Design the side plate that holds the tilt servo of a camera head. Datum: the tilt axis on the plate's inner face, x forwards, y up.

- Servo: output on the datum, body sloping down and forwards at 45°. Body 39.8 × 19.8 mm, its middle 10 mm down the slope. It enters from inside and its flange bears on the inner face.
- Flange: holes 48 × 10 mm about the body's middle; end ribs 51.4 mm long overall, 1.6 mm wide. The servo must shift slightly to find its axis before tightening.
- Base: 12.5 × 6 mm tabs at x = ±15.45, y = -35.8 mm; a No. 4 screw between them.
- Spacer bar: 4-40 screw at x = 7.3, y = 11.5 mm.
- A camera plate, underside 22.9 mm from the axis and 50.8 mm wide, swings over it: at least 60° forward and 95° back.
- Torque: 0.63 N·m.
- 1,500 a year.

The swinging camera plate shapes the outline. A round crown of 19.05 mm radius passes under it with 3.85 mm to spare. The back is cut away to x = -15 mm above the foot, and a 26.6 mm wide tail follows the servo's slope. The plate then swings 64° forward and 100° back.

It is laser-cut from 6 mm ABS. The window is 40.6 × 20.6 mm, 0.4 mm clear of the body all round, so the servo can settle on its axis. A 2.6 mm wide notch at each end clears the flange ribs. The tail keeps a 3 mm rim along the window.

Four drilled 2.3 mm pilots take tapping screws for the servo. At stall each end carries 630 / 48 = 13 N.

The foot is 50 mm wide, with two 12.8 × 6.3 mm slots that drop over the tabs with 0.3 mm of play, and a 3.1 mm screw hole between them.

The model, in CadQuery:

```python
"""Servo upright."""

import cadquery as cq
from math import cos, radians, sin, sqrt

T = 6.0
PLAY = 0.3                      # tab in slot
CORNER_R = 3.0
TAPPING_CLEAR = 3.1
PILOT = 2.3
SERVO_L = 39.8
SERVO_W = 19.8
SERVO_MID = 10.0
SERVO_HOLES = [(SERVO_MID + x, y) for x in (-24, 24) for y in (-5, 5)]      # 48 x 10 pattern
BRACE_CLEAR = 3.0
BASE_W, BASE_TAB = 43.4, 12.5
AXIS_H = 38.8                   # tilt axis above the base's underside
FOOT_W, FOOT_RIM = 50.0, 3.2
SLANT, TAIL_L, TAIL_W = 45, 38.8, 26.6
CROWN_D = 38.1                  # round top
BACK_X = 15.0                   # the back is cut away above the foot, to let the top plate swing past upright
WINDOW_PLAY, NOTCH_L, NOTCH_W = 0.8, 52.4, 2.6
BRACE_AT = (-3.0, 13.3)         # along and across the servo; a camera screw's head, up to 6.5 high, passes over it
FOOT_Y = T / 2 - AXIS_H         # middle of the base, on an upright
KNEE_Y = FOOT_W / 2 - TAIL_L / cos(radians(SLANT))      # top of an upright's foot


def slanted(along, across):
    """A point on an upright, given along and across the slanted servo."""
    c, s = cos(radians(SLANT)), sin(radians(SLANT))
    return along * c + across * s, across * c - along * s


TILT_SERVO_HOLES = [slanted(x, y) for x, y in SERVO_HOLES]
BRACE_HOLE = slanted(*BRACE_AT)


def upright():
    """The plate before its servo window and pilots are cut: outline, foot slots, and the holes for the foot screw and the spacer bar."""
    sole = -AXIS_H - FOOT_RIM
    crown_r = CROWN_D / 2
    # where the tail's upper edge and the back run into the crown
    crown_front = slanted(sqrt(crown_r**2 - (TAIL_W / 2) ** 2), TAIL_W / 2)
    crown_back = (-BACK_X, -sqrt(crown_r**2 - BACK_X**2))
    slot_x = (BASE_W - BASE_TAB) / 2
    return (
        cq.Workplane("XY")
        .moveTo(-FOOT_W / 2, sole)
        .lineTo(FOOT_W / 2, sole)
        .lineTo(FOOT_W / 2, KNEE_Y)
        .lineTo(*slanted(TAIL_L, TAIL_W / 2))
        .lineTo(*crown_front)
        .threePointArc((0, crown_r), crown_back)
        .lineTo(-BACK_X, KNEE_Y)
        .lineTo(-FOOT_W / 2, KNEE_Y)
        .close()
        .extrude(T)
        .edges("|Z")
        .fillet(CORNER_R)
        .copyWorkplane(cq.Workplane("XY", origin=(0, 0, T)))
        .pushPoints([(-slot_x, FOOT_Y), (slot_x, FOOT_Y)])
        .rect(BASE_TAB + PLAY, T + PLAY)
        .cutBlind(-T)
        .pushPoints([(0, FOOT_Y)])
        .hole(TAPPING_CLEAR)
        .pushPoints([BRACE_HOLE])
        .hole(BRACE_CLEAR)
    )


window = (
    cq.Workplane("XY")
    .box(SERVO_L + WINDOW_PLAY, SERVO_W + WINDOW_PLAY, T, centered=(True, True, False))
    .union(cq.Workplane("XY").box(NOTCH_L, NOTCH_W, T, centered=(True, True, False)))
    .rotate((0, 0, 0), (0, 0, 1), -SLANT)
    .translate((*slanted(SERVO_MID, 0), 0))
)

result = upright().cut(window).pushPoints(TILT_SERVO_HOLES).hole(PILOT)
```
